Grippers and pens bolt to this last piece of a robot arm. Its front, the datum, must follow ISO 9409-1-31.5-4-M5: a 40 mm h8 spigot, free over 6 mm, a 20 mm H7 recess, and four M5 threads and a 5 mm dowel hole on a 31.5 mm circle.

It is carried by a reducer's output disc, 13 mm behind the front. The disc is 53 mm across, with eight M3 threads 6 mm deep on a 47 mm circle, starting at 22.5°, and a hole at 0° for a locating pin with a 2 mm shank. The reducer's 18 mm hollow shaft stands 1 mm out of the disc, spins at up to 6,000 rpm, and must be sealed off from the tool side. A shaft seal for 70 mm runs on the flange from 8 to 13 mm behind the front. Torque peaks at 18 N m, tools are changed often, and splashes reach it. Build rate: 1,000 a year.

A seal lip rubs on the rim, and the M5 threads are used again and again, so this is C45 steel rather than aluminium. It is turned, then drilled and tapped, and has 5 µm of nickel against rust. The recess is turned to 20.02 mm, which the plating brings to 20.01, inside H7. The dowel hole and the locating pin's hole are reamed to 5 and 2 mm H7 after plating, which would otherwise leave them 0.01 mm tight.

The 70 mm land runs from 6.5 to 13.8 mm behind the front, past both faces of the seal. At the back a 2 mm skirt with a 53 mm bore centres the flange on the disc.

The eight M3 screws must not foul a tool, so their heads sink 3.2 mm below the shoulder. Their 6 mm pockets clear the spigot by 0.5 mm. At peak each carries 18 / (8 × 0.0235) = 96 N across, which friction holds.

Round the hollow shaft a seat 1.15 mm deep squeezes a 1.5 mm O-ring by 23%. It lies inside the M5 holes, which go right through, so water in a thread can't pass inward to the shaft. The pocket within it clears the shaft's end by 1 mm.

Outward, a film of liquid flange sealant closes the joint. Without it, water in the M5 or M3 holes could creep between flange and disc, past the skirt and in behind the shaft seal. The disc's edge has a 0.5 mm chamfer, which leaves its face 52 mm across, so beside the M3 holes only (52 − 47 − 3.4) / 2 = 0.8 mm of bare face would bar it. When the flange is fitted, the film is spread on the disc's face from 40 mm across out to the edge, round every M3 hole. That keeps it off the O-ring and out of the M5 threads, and what is squeezed outward fills the chamfer's corner under the skirt. Even with the film wet, at a friction of 0.1, an M3 screw that clamps with 2,000 N holds 200 N across, over the 96 N at peak. To take the flange off again, longer M5 screws press it off the disc.

The model, in CadQuery:

```python
"""Tool flange."""

import cadquery as cq

FLANGE_REACH = 95  # J5 to the tool face
CLEARANCE = {2: 2.4, 2.5: 2.9, 3: 3.4, 4: 4.5, 5: 5.5}
LEAD_IN = 0.5
PIN_STEP = 1

# Size 14 strain wave unit
face = 12
out_d, out_pcd, out_bolts, out_m = 53, 47, 8, 3
eye = 20  # less 1, the width of the flange's pocket round the hollow shaft

J6_SEAT = 70  # in the wrist
FLANGE_SPIGOT, FLANGE_RECESS, FLANGE_PCD, FLANGE_STEP = 40, 20, 31.5, 6  # ISO 9409-1-31.5-4-M5
NICKEL_ROOM = 0.02  # the recess is turned so much over, to be H7 when plated
FLANGE_D, FLANGE_THICK = 70, FLANGE_REACH - J6_SEAT - face  # its land runs past both faces of the J6 seal
FLANGE_SINK_D, FLANGE_SINK = 6, 3.2  # its own screws lie below the shoulder, and leave the whole spigot free
O_RING, O_RING_CORD, O_RING_SEAT = 20, 1.5, 1.15  # under the flange, round the hollow shaft; outside the M5 holes, liquid flange sealant closes the joint

back, ring, recess = -FLANGE_THICK, O_RING + 2 * O_RING_CORD + 0.2, FLANGE_RECESS + NICKEL_ROOM

# (diameter, z)
profile = [
    (0, -5), (recess, -5), (recess, -LEAD_IN), (recess + 1, 0),
    (FLANGE_SPIGOT - 1, 0), (FLANGE_SPIGOT - 0.02, -LEAD_IN), (FLANGE_SPIGOT - 0.02, -FLANGE_STEP),
    (FLANGE_D - 1, -FLANGE_STEP), (FLANGE_D, -FLANGE_STEP - LEAD_IN), (FLANGE_D, back - 0.8), (FLANGE_D - 1.2, back - 2),
    (out_d + 1, back - 2), (out_d, back - 2 + LEAD_IN), (out_d, back),
    (ring, back), (ring, back + O_RING_SEAT), (eye - 1, back + O_RING_SEAT),
    (eye - 1, back + 2), (0, back + 2),
]

flange = (
    cq.Workplane("XZ")
    .polyline([(d / 2, z) for d, z in profile])
    .close()
    .revolve(360, (0, 0, 0), (0, 1, 0))
)

flange = (
    flange.copyWorkplane(cq.Workplane("XY"))
    .polarArray(out_pcd / 2, 180 / out_bolts, 360, out_bolts)
    .cboreHole(CLEARANCE[out_m], FLANGE_SINK_D, FLANGE_STEP + FLANGE_SINK)
)

flange = (
    flange.copyWorkplane(cq.Workplane("XY"))
    .pushPoints([(out_pcd / 2, 0)])
    .hole(out_m - PIN_STEP)
)

# four screws and a dowel
flange = (
    flange.copyWorkplane(cq.Workplane("XY"))
    .polarArray(FLANGE_PCD / 2, 45, 360, 4)
    .hole(5)
)
flange = (
    flange.copyWorkplane(cq.Workplane("XY"))
    .pushPoints([(FLANGE_PCD / 2, 0)])
    .hole(5)
)

result = flange
```
